A small robot with two driven wheels needs a third point of support under its nose, 53.5 mm ahead of the wheel axis.

- The underside of the circuit board is 20.5 mm above the floor. Within 22 mm of the support's centre, clipped leads and cable ties stand out below it by up to 1.2 mm.
- The support bears about a third of the robot's 1.6 N and slides at up to 0.45 m/s over hard floors. It also slides sideways when the robot turns on the spot.
- Light sensors, 5 mm across with flanges of 5.8 mm, hang from the board 77.7 mm ahead of the wheel axis and must stay clear.
- A beginner fixes it with a glue gun.
- 10,000 a year, as cheap as possible.

It slides in every direction, so I want a shape that has none: a dome. With about 0.55 N on it, it needs neither a wheel nor a bearing.

I form it from ABS sheet over a simple male tool and trim the rim. ABS draws easily and slides well enough on hard floors, and the tool costs much less than a mould. The wall is 0.5, since a doubly curved shell is stiff for its thickness.

The outside radius is 20 and the height 19. That leaves 1.5 between rim and board, enough to clear the leads and ties by 0.3, and little enough for hot glue to bridge. The open rim lets the glue run down the inside of the wall and hold there. At its widest the dome reaches 73.5 ahead of the wheel axis, and the sensors' flanges begin at 74.8, so they keep 1.3 of clearance.

CAD program (CadQuery, mm):

```python
"""Skid, drawn upside down: the pole, which rests on the floor, points to +z; the ball's centre is the origin."""

import cadquery as cq

BALL_D = 40
BALL_WALL = 0.5
SKID_H = 19

below = (
    cq.Workplane("XY", origin=(0, 0, BALL_D / 2 - SKID_H))
    .rect(2 * BALL_D, 2 * BALL_D)
    .extrude(-BALL_D)
)

skid = (
    cq.Workplane("XY")
    .sphere(BALL_D / 2)
    .cut(cq.Workplane("XY").sphere(BALL_D / 2 - BALL_WALL))
    .cut(below)
)

result = skid
```
